- Removable lower rear cover of a dryer's cabinet. It lets out the chiller's warm air, up to 845 W of heat, and drips from above must stay out.
- Seen from behind: x from the middle, z from the floor, mm.
- It lies on the side panels' rear flanges, x ±209 to ±243, whose outer corners have a 3 mm radius. Their lower edge is at z 98.5.
- Another panel begins above it at z 702.
- M6 screw points: (±223.5, 160) and (±223.5, 650).
- Two pins on the flanges at (±223.5, 685) carry it while the screws are out: Ø6, with a Ø7.5 foot 1 mm high.
- A coolant filler, Ø55, stands out through it at (-95, 318). Its cap is taken off first.
- Number needed: 40 a year.

Air has to get out here while drips stay out, which calls for louvres that open downward. A turret punch forms them with one tool, hit after hit, and punches the holes in the same clamping. That suits forty panels a year in 1.5 mm DC01.

Three columns of ten would make 30 louvres. Four give way to the coolant filler, which leaves 26. Each opens about 7.4 cm², so together 193 cm². If the air warms by 10 K, 845 W needs 845/(1.2 × 1005 × 10) = 0.07 m³/s, and it leaves at 3.6 m/s.

The panel is flat, 480 × 602.5 mm. The side panels' flanges back its upright edges, so it needs none of its own. Its width stops where their corner radius begins.

The filler's hole is 60 mm, 2.5 mm clear all round, so the panel draws off straight over it. Two 8 mm holes hang on the pins and clear their feet. One person can then fit the screws without holding the panel up.

The part in build123d (millimetres):

```python
"""Service panel, seen from behind. x = 0 is its middle, y = 0 its outer face and z = 0 its lower edge, 98.5 above the floor."""

from build123d import *

M3, M4, M5, M6, M8, M16 = (3, 0.5), (4, 0.7), (5, 0.8), (6, 1), (8, 1.25), (16, 2)
M14_FINE = (14, 1)
M20_FINE = (20, 1)
M22_FINE = (22, 1.5)
CLEAR = {M3: 3.4, M4: 4.5, M5: 5.5, M6: 6.6, M8: 9, M16: 17, M14_FINE: 14.5, M20_FINE: 20.5, M22_FINE: 22.3}
WIDTH = 504
SHEET = 1.5  # all sheet is bent to an inside radius of its thickness
OVERHANG = 9
SIDE_X = WIDTH / 2 - OVERHANG
FLOOR_Z = 100
PANEL_Z = FLOOR_Z - SHEET
REAR_SPLIT_Z = 702  # between service panel and mains panel
PIN_HOLE = 8
SERVICE_PIN_Z = 685
LOUVRE_L, LOUVRE_W, LOUVRE_H = 124, 16, 8
LOUVRE_COLUMN = 131
LOUVRE_PITCH = 27.2
REAR_LOUVRE_X, REAR_LOUVRE_Z, REAR_LOUVRE_ROWS, REAR_CORNER = 10, 160, 10, 2  # seen from behind
SERVICE_SCREW_Z = (160, 650)
BOX = 30
RIVET_HEAD = 1.5
FRAME_X = SIDE_X - 2 * SHEET - RIVET_HEAD
POST_X = FRAME_X - BOX / 2
TANK_X = 95
FILLER_Z = 318
FILLER_HOLE = 60
LOW, CUT = (Align.CENTER, Align.CENTER, Align.MIN), Mode.SUBTRACT
RIGHT = (1, 0, 0)
LEFT = (-1, 0, 0)
BACK = (0, 1, 0)
FRONT = (0, -1, 0)
HERE = Location()


def aim(at, way, x=None):
    return Location(Plane(at, x or (BACK if way in (LEFT, RIGHT) else RIGHT), way))


def out(at, z):
    return at * Pos(0, 0, z)


def louvre_lips(x, z, rows):
    """Three columns on a panel that faces -y and stands on z = 0."""
    return [aim((x + c * LOUVRE_COLUMN, 0, z - PANEL_Z + k * LOUVRE_PITCH), FRONT) for c in (-1, 0, 1) for k in range(rows)]


FILLER_WAY = aim((-TANK_X, 0, FILLER_Z - PANEL_Z), FRONT)
REAR_LIPS = [lip for lip in louvre_lips(REAR_LOUVRE_X, REAR_LOUVRE_Z, REAR_LOUVRE_ROWS)
             if lip.position.X > 0 or abs(lip.position.Z + LOUVRE_W / 2 - FILLER_WAY.position.Z) > FILLER_HOLE / 2 + LOUVRE_W]


def rod(d, z0, z1, *places, mode=Mode.ADD):
    with Locations(*[out(at, z0) for at in places or [HERE]]):
        Cylinder(d / 2, z1 - z0, align=LOW, mode=mode)


def bore(d, z0, z1, *places):
    rod(d, z0, z1, *places, mode=CUT)


def rounded(length, width, r, z0, z1, at=HERE, mode=Mode.ADD):
    with BuildSketch(Plane(out(at, z0))) as section:
        RectangleRounded(length, width, r)
    extrude(section.sketch, z1 - z0, mode=mode)


def outline(points, plane=Plane.XY):
    """A closed sketch through (u, v) or (u, v, corner radius)."""
    with BuildSketch() as shape:
        Polygon(*[p[:2] for p in points], align=None)
        for p in points:
            if len(p) == 3:
                fillet(shape.vertices().sort_by_distance((*p[:2], 0))[0], p[2])
    return plane * shape.sketch


def louvre_hood():
    with BuildPart() as hood:
        extrude(outline([(0, 0), (LOUVRE_W, 0), (0, LOUVRE_H)], Plane.YZ), LOUVRE_L / 2, both=True)
        foot, ridge = LOUVRE_L / 2, LOUVRE_L / 2 - LOUVRE_H
        extrude(outline([(-foot, 0), (foot, 0), (ridge, LOUVRE_H), (-ridge, LOUVRE_H)], Plane.XZ), LOUVRE_W, both=True, mode=Mode.INTERSECT)
    return hood.part


def louvres(lips):
    hood = louvre_hood()
    with Locations(*lips):
        add(hood)
    with Locations(*[out(at, -SHEET) for at in lips]):
        add(hood, mode=CUT)


def rear_sheet(z0, z1, screws):
    """A flat rear panel; z0, z1 and the screws' heights count from the floor."""
    rounded(2 * (SIDE_X - 2 * SHEET), z1 - z0, REAR_CORNER, -SHEET, 0, aim((0, 0, (z0 + z1) / 2 - PANEL_Z), FRONT))
    bore(CLEAR[M6], -SHEET, 0, *[aim((s * POST_X, 0, z - PANEL_Z), FRONT) for s in (-1, 1) for z in screws])


with BuildPart() as panel:
    rear_sheet(PANEL_Z, REAR_SPLIT_Z - 1, SERVICE_SCREW_Z)
    bore(PIN_HOLE, -SHEET, 0, *[aim((s * POST_X, 0, SERVICE_PIN_Z - PANEL_Z), FRONT) for s in (-1, 1)])
    bore(FILLER_HOLE, -SHEET, 0, FILLER_WAY)
    louvres(REAR_LIPS)

result = panel.part
```
